A plug-in sensor on a drone's back sends infrared to four sides and listens for echoes. This part is its upper housing.

Datum: x forward, y left, z up from the joint with the lower housing, in mm.

- Lower housing's rim: x 0.6 to 38.5; 30.4 wide at x 17.6, 25.8 at the front, about 18 at the rear.
- Four emitters, 5 across and 8.6 long, lie in the joint plane. Two look fore and aft on y 0, two sideways at x 17.6.
- One receiver, 5 across with a 5.8 flange and 8.6 tall, stands upright at x 16.8, y 0. It must see all round and get no light straight from the emitters. Its three leads, 1.9 apart, run down to the board.
- Board: top face z −3.2; 1.4 mm thread-forming screws from below at x 26, y ±5.8, which reach 4.1 above that face.
- Carry case: nothing above z 19.
- Knocks on the receiver must spare its solder joints.
- 100,000 a year.

The receiver decides this part. It stands in a round well whose wall and floor, 1.1 mm thick, keep the emitters' light off it. Plain ABS can't do that: it lets near infrared through, and the paint lies only on the outside. The whole part is therefore moulded in ABS with about 1% of carbon black, which absorbs near infrared well within 1.1 mm. The floor lies at z 2.9 under its flange, so a knock goes into the housing and not down the leads, which pass through three 1 mm holes. The dome then ends at z 11.5, about 5 mm above the skin, and sees all round.

The emitters lie in the joint plane, so each eye is half a hole in this part's rim. At 4.7 mm it is smaller than the 5 mm emitter, which therefore can't slip out. The half holes also let the mould open without slides.

Two bosses reach down to the board and take its screws in 1.1 mm pilots, 4.6 mm deep.

The skin is 1.1 mm of painted ABS, with two low lobes along its top and a 0.7 mm radius round the front edge.

The model, in CadQuery:

```python
"""Head top. The joint with the lower housing, z 0 in the brief, lies at z = HEAD_Z here."""

import math
import cadquery as cq

DRAFT = 1.0
PLAY = 0.1
PILOT = 1.1
BOSS = 3.4
PILOT_DEPTH = 4.6
HEAD_Z = 55.5
HEAD = [(0, 8.8, 5.3, 4.9), (9, 12.5, 6.9, 5.7), (17.6, 15.2, 8.1, 6.4), (27, 14.7, 7.5, 6.3), (39, 12.9, 6.2, 6)]  # x, half width, height of the two lobes on top, half height in the middle
HEAD_X, HEAD_WALL, HEAD_EDGE, EYE_X, EYE_HOLE, DOME_X, DOME_TOP = (0.6, 38.5), 1.1, 0.7, HEAD[2][0], 4.7, 16.8, 67
LED_LENGTH = 8.6
LED_FLANGE = 5.8
RECEIVER_PITCH = 1.9
HEAD_BOARD = (7.6, 31, 8.8, 0.8)
HEAD_BOARD_Z = 51.5
HEAD_SCREW = (26, 5.8)


def peg(x, y, d, z0, z1, draft=DRAFT):
    """A drafted round that is d across at z1 and widens toward z0: a boss on its tip, or a hole on its floor."""
    h = abs(z1 - z0)
    way = cq.Vector(0, 0, math.copysign(1, z1 - z0))
    cone = cq.Solid.makeCone(d / 2 + h * math.tan(math.radians(draft)), d / 2, h, cq.Vector(x, y, z0), way)
    return cq.Workplane(obj=cone)


def head_section(x, half, side, middle, t):
    """Two round flanks, with the top and the underside dished between them."""
    centre, r, low = half - side, side - t, middle - t
    lean = 2 * math.atan((side - middle) / centre)
    y, z = centre - r * math.sin(lean), r * math.cos(lean)
    return (
        cq.Workplane("YZ", origin=(x, 0, HEAD_Z))
        .moveTo(y, -z)
        .threePointArc((half - t, 0), (y, z))
        .threePointArc((0, low), (-y, z))
        .threePointArc((t - half, 0), (-y, -z))
        .threePointArc((0, -low), (y, -z))
        .wire()
        .val()
    )


def head_skin(t=0.0):
    """The head's upper half, or what lies t inside it."""
    pillow = cq.Solid.makeLoft([head_section(*section, t) for section in HEAD])
    z0 = HEAD_Z - (1 if t else 0)
    block = (
        cq.Workplane("XY", origin=(sum(HEAD_X) / 2, 0, z0))
        .rect(HEAD_X[1] - HEAD_X[0] - 2 * t, 40)
        .extrude(HEAD_Z + 10 - z0, taper=DRAFT)
    )
    half = cq.Workplane(obj=pillow).intersect(block)
    return half if t else half.faces(">X").edges("not <Z").fillet(HEAD_EDGE)


def eye_hole(plane, x, y):
    return cq.Workplane(plane, origin=(x, y, HEAD_Z)).circle(EYE_HOLE / 2).extrude(2, both=True)


def head_half():
    half = head_skin().cut(head_skin(HEAD_WALL))
    for x in (HEAD_X[0] + 0.3, HEAD_X[1] - 0.3):
        half = half.cut(eye_hole("YZ", x, 0))
    for y in (-HEAD[2][1], HEAD[2][1]):
        half = half.cut(eye_hole("XZ", EYE_X, y))
    return half


def dome_well(grow=0.0):
    """The well that the receiver stands in: its floor takes a blow on the dome, and its wall, of ABS with 1% of carbon black, keeps the emitters' light off"""
    return peg(DOME_X, 0, LED_FLANGE + PLAY + 2 * grow, DOME_TOP, DOME_TOP - LED_LENGTH - grow)


def make_head_top():
    seat = HEAD_BOARD_Z + HEAD_BOARD[3]
    room = head_skin(HEAD_WALL / 2).union(
        cq.Workplane("XY", origin=(26, 0, 50)).box(12, 18, HEAD_Z - 50, centered=(True, True, False))
    )
    bosses = peg(*HEAD_SCREW, BOSS - 0.2, 64, seat).mirror("XZ", union=True)
    pilots = peg(*HEAD_SCREW, PILOT, seat, seat + PILOT_DEPTH, 0.5).mirror("XZ", union=True)
    receiver_leads = (
        cq.Workplane("XY", origin=(DOME_X, 0, HEAD_Z))
        .rarray(RECEIVER_PITCH, 1, 3, 1)
        .circle(0.5)
        .extrude(DOME_TOP - HEAD_Z)
    )
    return (
        head_half()
        .union(bosses.intersect(room))
        .union(dome_well(HEAD_WALL).intersect(room))
        .cut(pilots)
        .cut(dome_well())
        .cut(receiver_leads)
    )


result = make_head_top()
```
